- One of two pivots on which a camera pod tilts 110 degrees each way within a fork. Three leads, 1.0, 0.7 and 0.7 mm thick and side by side, must pass from fork to pod through it.
- Datum: the pod's middle; distances in mm outward along the pivot.
- Pod: aluminium, chamber wall near 6, outer face at 12.6, with a 5 mm bore between.
- Fork: inner face at 13. An O-ring for a 6 mm shaft is centred at 15.1; a ball bearing, bore 6, lies from 15.8 to 18.3.
- A ring magnet, bore 6 and 2 thick, sits from 18.9 to 20.9 and turns with the pod. A sensor beside it reads the angle, so the field must not be drawn away.
- The pivot goes in from outside, after the pod is in place.
- Up to 75 N sideways; 1 bar of pressure.
- 120 a year.

Because it enters from outside, the pin grows outward in steps. The inner 5.03 mm presses into the pod and is sealed there. Next comes 5.99 mm for O-ring and bearing, then a 7.2 mm collar, 0.6 mm wide, which stops against the bearing's inner ring. The last 2 mm, at 5.97 mm, carry the glued magnet.

A 3 mm bore runs right through. The three leads side by side take 2.4 mm, so they twist without pinching, and a lead-in at the outer mouth protects their insulation there. The inner mouth has a smooth 0.3 mm round, because on a sharp edge the leads could chafe as the pod tilts.

That leaves a 1 mm wall in the pod, the weakest place. With 75 N at a lever of 4.45 mm from the bearing's middle, it bends at about 31 MPa.

I turn it from stainless 316. It resists sewage beside the outer seal and is practically non-magnetic, so the field stays in the air where the sensor needs it.

The model, in CadQuery:

```python
"""Wire trunnion."""

import cadquery as cq

EDGE = 0.4  # lead-in of seats and edge break of turned pieces
SLIP = 0.03
SLIDE = 0.01
TURNED_TIGHT = 0.03
MAGNET = (6, 9, 2)
FINE_EDGE = 0.2
LAND_X = 18.3
TRUNNION_D = 6
TRUNNION_END_D = 5
TRUNNION_BORE = 3
MOUTH_R = 0.3  # smooth round at the bore's inner mouth, where the leads bend into the pod
TILT_MAGNET_X = 18.9
POD_HALF = 12.6
POD_ROOM_D = 12

# z runs outward from the pin's inner end, 6 mm from the pod's middle
start = POD_ROOM_D / 2
end_top = POD_HALF - start
land_top = LAND_X - start
collar_top = TILT_MAGNET_X - start
end = TILT_MAGNET_X + MAGNET[2] - start

end_r = (TRUNNION_END_D + TURNED_TIGHT) / 2
land_r = (TRUNNION_D - SLIDE) / 2
collar_r = 7.2 / 2
magnet_r = (MAGNET[0] - SLIP) / 2

pin = (
    cq.Workplane("XZ")
    .polyline([
        (0, 0),
        (end_r - FINE_EDGE, 0),
        (end_r, FINE_EDGE),
        (end_r, end_top),
        (land_r - FINE_EDGE, end_top),
        (land_r, end_top + FINE_EDGE),
        (land_r, land_top),
        (collar_r - FINE_EDGE, land_top),
        (collar_r, land_top + FINE_EDGE),
        (collar_r, collar_top - FINE_EDGE),
        (collar_r - FINE_EDGE, collar_top),
        (magnet_r, collar_top),
        (magnet_r, end - FINE_EDGE),
        (magnet_r - FINE_EDGE, end),
        (0, end),
    ])
    .close()
    .revolve(360, (0, 0, 0), (0, 1, 0))
)

# Bore with a lead-in
pin = (
    pin.faces(">Z").workplane(origin=(0, 0, end))
    .cskHole(TRUNNION_BORE, TRUNNION_BORE + 2 * EDGE, 90)
)
pin = pin.faces("<Z").edges(cq.selectors.RadiusNthSelector(0)).fillet(MOUTH_R)

result = pin
```
